Two rods, Ø5 × 144, guide both jaws of a robot hand. Their outer supports begin at x ±66.5, and that span is too long: design a support for the middle, to which the rods stay fixed. One a hand, 300 a year.

From the hand's centre, with z from the outside of its back:
- rods at y ±9.5, z 16.75;
- a pinion hub of Ø13 turns on the centre, up to z 18.4;
- ledges at z 13 with M2.5 threads at x 0, y ±18.5;
- side walls at y ±21.5, lid at z 23;
- the closing jaws must stop at x ±9.5;
- at two opposite corners, guide blocks fill the space beyond |x| 8.5 and |y| 15.75.

Each jaw loads each rod with 34 N at this support, and can push on the stop with 38 N. It is lowered in with rods and jaws already on it.

The pinion stands where a solid support would go, so I put a frame round it. The window is 14 × 29 and clears the hub by 0.5 on each side. The walls left along x are 2.5 thick, and their outer faces at ±9.5 are the jaws' stops. Each rod passes both walls, and its free span falls from 133 to 57 mm.

The seats are reamed to 5.02 through both walls in one pass, so they line up, and the rods are bonded in. Toward the side walls the frame narrows to ±4, which clears the guide blocks. It is alike on all four corners, so it fits either way round.

Its ends stand 0.05 from the side walls, and these centre it. A 0.4 chamfer round the lower edge helps it down between them. Two M2.5 screws hold it on the ledges. It is milled from 6061 bar, 8 mm high.

The model, in FreeCAD:

```python
"""Rod frame. It holds the middle of the rods on both sides of the pinion's hub, and stops the closing jaws. The shell's walls centre it."""

import FreeCAD as App
import Part
from FreeCAD import Vector

JAW_TRAVEL = 20
CLEARANCE = {1.6: 1.8, 2: 2.4, 2.5: 2.9, 3: 3.4, 4: 4.5, 5: 5.5}
BOND = 0.02
LEAD_IN = 0.4


def corners_of(x, y, about=(0, 0)):
    return [(about[0] + i * x, about[1] + k * y) for i, k in ((-1, -1), (1, -1), (1, 1), (-1, 1))]


MODULE = 0.8
PINION_TEETH = 20
HAND_W = 48
HAND_WALL = 2.5
HAND_SCREWS = corners_of(41, 18.5)
GUIDE_GAP = 0.3
RACK_W = 6
RACK_PITCH_Y = MODULE * PINION_TEETH / 2
RACK_BACK = RACK_PITCH_Y - MODULE + RACK_W
ROD_D = 5
ROD_Y = 9.5
ROD_Z = 16.75
CARRIAGE_X = (29.5, 66.5)
LEDGE_Z = 13
BLOCK_TOP = 21
BLOCK_PLAY = 0.1
FRAME_X, FRAME_SHOULDER_Y, FRAME_EAR_X, FRAME_WINDOW = CARRIAGE_X[0] - JAW_TRAVEL, 13.5, 4, (14, 29, 2.2)
FRAME_SCREWS = [(0, y) for x, y in HAND_SCREWS[1:3]]


def mirrored(points):
    return [(-x, y) for x, y in points]


GUIDE_Y = (RACK_BACK + GUIDE_GAP, HAND_W / 2 - HAND_WALL)
RODS = [(y, ROD_Z) for y in (-ROD_Y, ROD_Y)]
ROD_SEAT_D = ROD_D + BOND
BLOCK_H = BLOCK_TOP - LEDGE_Z


def frame_outline():
    ear = GUIDE_Y[1] - BLOCK_PLAY / 2
    side = [(FRAME_EAR_X, -ear), (FRAME_X, -FRAME_SHOULDER_Y), (FRAME_X, FRAME_SHOULDER_Y), (FRAME_EAR_X, ear)]
    points = [Vector(x, y, LEDGE_Z) for x, y in side + mirrored(side)[::-1]]
    return Part.Face(Part.makePolygon(points + points[:1]))


def frame_window():
    width, length, radius = FRAME_WINDOW
    window = Part.makeBox(width, length, BLOCK_H, Vector(-width / 2, -length / 2, LEDGE_Z))
    uprights = [e for e in window.Edges if abs(e.CenterOfMass.z - LEDGE_Z - BLOCK_H / 2) < 0.01]
    return window.makeFillet(radius, uprights)


frame = frame_outline().extrude(Vector(0, 0, BLOCK_H))
frame = frame.makeChamfer(LEAD_IN, [e for e in frame.Edges if e.CenterOfMass.z < LEDGE_Z + 0.01])
frame = frame.cut(frame_window())
for y, z in RODS:
    frame = frame.cut(Part.makeCylinder(ROD_SEAT_D / 2, 2 * FRAME_X, Vector(-FRAME_X, y, z), Vector(1, 0, 0)))
for x, y in FRAME_SCREWS:
    frame = frame.cut(Part.makeCylinder(CLEARANCE[2.5] / 2, BLOCK_H, Vector(x, y, LEDGE_Z)))

result = frame
Part.show(result)
```
